This part joins the two lens mounts of a pair of rimless glasses across the nose and carries the nose-pad arms. Measure from the point midway between the lenses and 2.6 mm in front of the middle of their nose-side edges: x sideways, y up, z forward.

- On each side a lens strap offers a flat weld face, 7 mm tall and about 2.6 mm deep, centred at x 10.1, y 3.5, z −2.1. It faces the middle, turned 3.5° forward.
- On each side a 1.1 mm pad-arm wire is welded behind. Its axis starts at x 8.3, y 0.6, z −3.45 and runs 2.4 mm up, leaning 7° inward.
- The nose needs the space within 6 mm of the middle, below y = 8.
- Spreading the temples puts 86 N·mm about the vertical axis through the part. It must not take a set.
- An optician must be able to bend it.
- The front shows fine ornament.
- It meets sweat and skin oil.
- 10,000 a year.

The nose space forces an arch: a crest above it and a leg down each side to the strap. I choose titanium grade 2, which resists sweat and bends without cracking, and press it from bent wire. At 10,000 a year a die pays, and it coins the ornament in the same stroke. So everything decorative faces the die and stays shallow: scrolls 0.12 mm deep, shoulder slots 0.5 mm.

The bow is 2.1 mm deep throughout. The 86 N·mm twists the upright legs. Where the pad-arm seat cuts the back, about 1.4 × 1.85 mm remains: 86 / (0.22 × 1.85 × 1.4²) = 108 MPa in shear, about 187 MPa equivalent, against a yield of 275.

A 2.8 mm high branch runs from each leg to the strap and is cut to the plane of its weld face. The pad wires lie in round grooves with 0.06 mm of room, which place them for welding. Front and back edges are rounded 0.25 mm.

The model, in CadQuery:

```python
"""Bridge."""

from math import asin, atan2, cos, degrees, hypot, radians, sin, sqrt
import cadquery as cq

LENS_W = 49
LENS_GAP = 22
LENS_T = 2.4
LENS_R = 106  # base curve 5
EDGE = LENS_W / 2  # from the middle to each of the two sides that carry a strap
HOLE_IN = 4  # from the edge
NOSE_SIDE = (180, 3.5)  # the way the side faces, and the hole's place along it
WRAP, EDGE_BACK = 3.5, 2.6
BRACE_T = 0.9
SOFT = 0.25  # edge radius of the metalwork
ARCH = [(5.2, 11.6), (9.4, 9.7), (8.7, 6.5), (8.6, 4.9), (11, 4.9), (11, 2.1), (8.6, 2.1), (8.8, 0.1), (7.5, 0.1),
        (7.2, 4), (7.2, 7.3), (4.5, 9.2)]
CREST_TOP, CREST_UNDER = 11.15, 8.9
BOW = [(0, 0.4), (4.5, 0), (7.2, -1)]  # the front face, from the middle to the leg
BRIDGE_T = 2.1  # a die fills no less, so the crest is as deep as the legs
SLOT_FROM, SLOT_TO, SLOT_W, SLOT_DEEP = (4.7, 10.45), (7.9, 8.85), 0.6, 0.5  # sunk, not pierced
SCROLLS = [(0.95, 10, 0.55, -30, 250), (2.5, 10.1, 0.5, 150, 250)]  # x, y, radius, start, sweep
LINE_W, LINE_DEEP = 0.2, 0.12  # engraving
PAD_WIRE = 1.1
ARM_BENDS = [(2.4, 0, 180, 2.4)]
ARM_AT = (8.3, 0.6)
ARM_LEAN = 7
ARM_SUNK = 0.2
WELD_GAP = 0.06


def strap_place(facing, along):
    """Where a strap sits on the lens: at its hole, flat against the edge."""
    x, y = along, EDGE - HOLE_IN
    z = sqrt(LENS_R**2 - x**2 - y**2)
    lean = degrees(asin(x / sqrt(x**2 + z**2)))
    return cq.Location((0, 0, 0), (0, 0, facing - 90)) * cq.Location((x, y, z - LENS_R), (0, lean, 0))


SAG = LENS_R - sqrt(LENS_R**2 - EDGE**2)
LENS = cq.Location((LENS_GAP / 2, 0, -EDGE_BACK), (0, WRAP, 0)) * cq.Location((EDGE, 0, SAG + LENS_T / 2))
# the strap's weld face
BRACE_BACK = cq.Location((0, HOLE_IN + BRACE_T, 0), (-90, 0, 0))
LEG_BACK = BOW[-1][1] - BRIDGE_T
ARM_SEAT = (cq.Location((*ARM_AT, LEG_BACK - PAD_WIRE / 2 + ARM_SUNK), (0, 0, ARM_LEAN))
            * cq.Location((0, 0, 0), (-90, 0, 0)))


def bridge_plan(sunk=0):
    """The bridge's bow as seen from above, drawn out to more than its height."""
    leg_z, bow = BOW[-1][1], [(-x, z) for x, z in BOW[:0:-1]] + BOW
    behind_front = (
        cq.Workplane("XZ", origin=(0, LENS_GAP, -sunk))
        .moveTo(-LENS_GAP, LEG_BACK - BRIDGE_T)
        .lineTo(-LENS_GAP, leg_z)
        .lineTo(*bow[0])
        .spline(bow[1:], tangents=[(1, 0), (1, 0)], includeCurrent=True)
        .lineTo(LENS_GAP, leg_z)
        .lineTo(LENS_GAP, LEG_BACK - BRIDGE_T)
        .close()
        .extrude(2 * LENS_GAP)
    )
    return behind_front.cut(behind_front.translate((0, 0, -BRIDGE_T)))


def scroll(x, y, radius, start, sweep_angle):
    """A round-ended line along an arc, drawn down through the front face."""
    def at(r, angle):
        return x + r * cos(radians(angle)), y + r * sin(radians(angle))

    outer, inner = radius + LINE_W / 2, radius - LINE_W / 2
    middle, end = start + sweep_angle / 2, start + sweep_angle
    return (
        cq.Workplane("XY", origin=(0, 0, BRIDGE_T / 2))
        .moveTo(*at(outer, start))
        .threePointArc(at(outer, middle), at(outer, end))
        .tangentArcPoint(at(inner, end), relative=False)
        .threePointArc(at(inner, middle), at(inner, start))
        .tangentArcPoint(at(outer, start), relative=False)
        .close()
        .extrude(-BRIDGE_T)
    )


left_arch = [(-x, y) for x, y in reversed(ARCH)]
arch = (
    cq.Workplane("XY")
    .polyline(ARCH)
    .threePointArc((0, CREST_UNDER), left_arch[0])
    .polyline(left_arch[1:], includeCurrent=True)
    .threePointArc((0, CREST_TOP), ARCH[0])
    .close()
)
outline = cq.Sketch().face(arch.val()).vertices().fillet(0.45)

bridge = (
    cq.Workplane("XY", origin=(0, 0, -2 * BRIDGE_T))
    .placeSketch(outline)
    .extrude(4 * BRIDGE_T)
    .intersect(bridge_plan())
)
# the edges in which the upright walls end
rims = (
    bridge.faces()
    .filter(lambda f: abs(f.normalAt().z) < 0.01)
    .edges()
    .filter(lambda e: abs(e.tangentAt(0.5).z) < 0.99)
)
bridge = rims.fillet(SOFT)

# the shoulders' slots
slot_x, slot_y = SLOT_TO[0] - SLOT_FROM[0], SLOT_TO[1] - SLOT_FROM[1]
slot = (
    cq.Workplane("XY", origin=(0, 0, BRIDGE_T / 2))
    .center(SLOT_FROM[0] + slot_x / 2, SLOT_FROM[1] + slot_y / 2)
    .slot2D(hypot(slot_x, slot_y) + SLOT_W, SLOT_W, degrees(atan2(slot_y, slot_x)))
    .extrude(-1.4 * BRIDGE_T)
)
slots = slot.union(slot.mirror("YZ")).cut(bridge_plan(SLOT_DEEP))
bridge = bridge.cut(slots)

# engraved scrolls
for place in SCROLLS:
    line = scroll(*place)
    lines = line.union(line.mirror("YZ")).cut(bridge_plan(LINE_DEEP))
    bridge = bridge.cut(lines)

# the branches end at the straps' weld faces
beyond = (
    cq.Workplane(cq.Plane(LENS * strap_place(*NOSE_SIDE) * BRACE_BACK))
    .rect(2 * LENS_GAP, 2 * LENS_GAP)
    .extrude(-LENS_GAP)
)
bridge = bridge.cut(beyond).cut(beyond.mirror("YZ"))

# seats for the pad arms
seat = cq.Workplane(cq.Plane(ARM_SEAT)).circle(PAD_WIRE / 2 + WELD_GAP).extrude(2 * ARM_BENDS[0][0])
bridge = bridge.cut(seat).cut(seat.mirror("YZ"))

result = bridge
```
